This piece ties a ball nut to the carriage above it, and it also carries the end buffers. Measure from the screw's axis and from the face under the nut's flange.

- Nut: body 40 mm, reaching 73 behind that face; flange 62 mm, with six M6 screws on a 51 circle: one straight above the axis, one straight below, and one 45° to either side of each.
- Carriage: its tunnel is 110 wide with the roof 33 above the axis. Leave 0.5 there for a setting shim. Four M8 screws come down at ±42, 8 and 32 behind the face, and two 6 mm dowels at ±35, 20 behind.
- Buffers: two at each end, 25 mm in diameter and 35 long, with M6 studs 10 long. They must touch before the nut does, and a pair gives 9 mm in a full blow. Behind the nut they meet a bearing support, whose 42 mm bore is free for 18 mm and can take the nut's end. A grease gun needs the space beside the nut above them.
- Below: the body's pads, 40 under the axis.

The drive force is about 700 N, and a buffer pair can strike with 7.3 kN. Yearly need: 400.

The buffers have to lead. The nut reaches 73 mm back, and a 40 mm housing with its 35 mm buffers reaches 75 mm, so the buffers lead by 2 mm. That holds only at first touch: in a full blow they give 9 mm, and the nut's end goes 7 mm into the support's bore. It has 1 mm of room all round there, and 11 mm left before the bearing.

It is a block of 6061-T6, milled, bored and anodised, 104 mm wide. That leaves 3 mm a side in the tunnel. Its top is 32.5 mm above the axis, for the shim, and its underside 34 mm below, 6 mm over the pads.

A 40 mm bore locates the nut, and six M6 threads in the face hold its flange. The buffers' threads sit at ±40 mm, 21 mm below the axis at both ends, which keeps the grease gun's way open above them.

Two dowels pressed into the top carry the blow along the axis. If they took all 7.3 kN, each 6 mm pin would see 129 MPa in shear. Four M8 threads beside them clamp the housing to the carriage.

CAD program (OpenSCAD, mm):

```openscad
// Nut housing.

$fn = 96;
eps = 0.01;

PITCH = [[3, 0.5], [4, 0.7], [5, 0.8], [6, 1], [8, 1.25]];
TAP_DRILL = [[3, 2.5], [4, 3.3], [5, 4.2], [6, 5], [8, 6.8]];
THREAD_DEPTH = [[4, 8], [5, 10], [6, 14], [8, 16]];
DRILL_PAST = 2; // pitches of drilled hole under a thread
DOWEL_D = 6;
DOWEL_HOLE = 9;
DOWEL_DRILL = 5.8;
DOWEL_PAST = 1;
LEAD_IN = 0.5;
AXIS_Z = 80; // the screw above the back of the body, from which TUNNEL_Z is measured too
SLOT_PITCH = 42;
PAD_X = SLOT_PITCH;
TUNNEL_Z = 113;
NUT_D = 40;
NUT_PCD = 51;
NUT_HOLES = [for (a = [45, 90, 135, 225, 270, 315]) NUT_PCD / 2 * [cos(a), sin(a)]];
HOUSING_W = 104;
HOUSING_L = 40;
HOUSING_UNDER = 34;
HOUSING_CORNER = 2;
SHIM_T = 0.5;
HOUSING_TOP = TUNNEL_Z - SHIM_T - AXIS_Z;
NUT_THREAD = 16;
HOUSING_SCREWS = [for (i = [-1, 1], j = [-1, 1]) [i * PAD_X, j * 12]];
HOUSING_DOWELS = [[-35, 0], [35, 0]];
BUFFER_SPOTS = [[-40, -21], [40, -21]]; // under the grease gun's way to the nut

// Blind hole down from the origin.
module hole(d, depth) {
    translate([0, 0, -depth])
        cylinder(d = d, h = depth + eps);
}

// Blind tapped hole down from the origin.
module tapped(d, depth) {
    thread = is_undef(depth) ? lookup(d, THREAD_DEPTH) : depth;
    hole(d, thread);
    hole(lookup(d, TAP_DRILL), thread + DRILL_PAST * lookup(d, PITCH));
}

module dowelled(reamed = DOWEL_HOLE) {
    hole(DOWEL_D, reamed);
    hole(DOWEL_DRILL, DOWEL_HOLE + DOWEL_PAST);
}

// Bore for the nut, with a lead-in at the front.
module nut_bore() {
    r = NUT_D / 2;
    rotate_extrude()
        polygon([
            [0, -HOUSING_L - eps],
            [r, -HOUSING_L - eps],
            [r, -LEAD_IN],
            [r + LEAD_IN + eps, eps],
            [0, eps]
        ]);
}

// Children drilled down from the top face, at [x, s] from its middle.
module on_top(points) {
    for (p = points)
        translate([p[0], HOUSING_TOP, p[1] - HOUSING_L / 2])
            rotate([-90, 0, 0])
                children();
}

function cut_corners(x0, y0, x1, y1, c) = [
    [x0 + c, y0], [x1 - c, y0], [x1, y0 + c], [x1, y1 - c],
    [x1 - c, y1], [x0 + c, y1], [x0, y1 - c], [x0, y0 + c]
];

HOUSING_OUTLINE = cut_corners(-HOUSING_W / 2, -HOUSING_UNDER, HOUSING_W / 2, HOUSING_TOP, HOUSING_CORNER);

module housing() {
    difference() {
        translate([0, 0, -HOUSING_L])
            linear_extrude(height = HOUSING_L)
                polygon(HOUSING_OUTLINE);

        nut_bore();
        for (p = NUT_HOLES)
            translate(concat(p, 0))
                tapped(6, NUT_THREAD);

        for (p = BUFFER_SPOTS) {
            translate(concat(p, 0))
                tapped(6);
            translate(concat(p, -HOUSING_L))
                rotate([180, 0, 0])
                    tapped(6);
        }

        on_top(HOUSING_SCREWS) tapped(8);
        on_top(HOUSING_DOWELS) dowelled();
    }
}

housing();
```
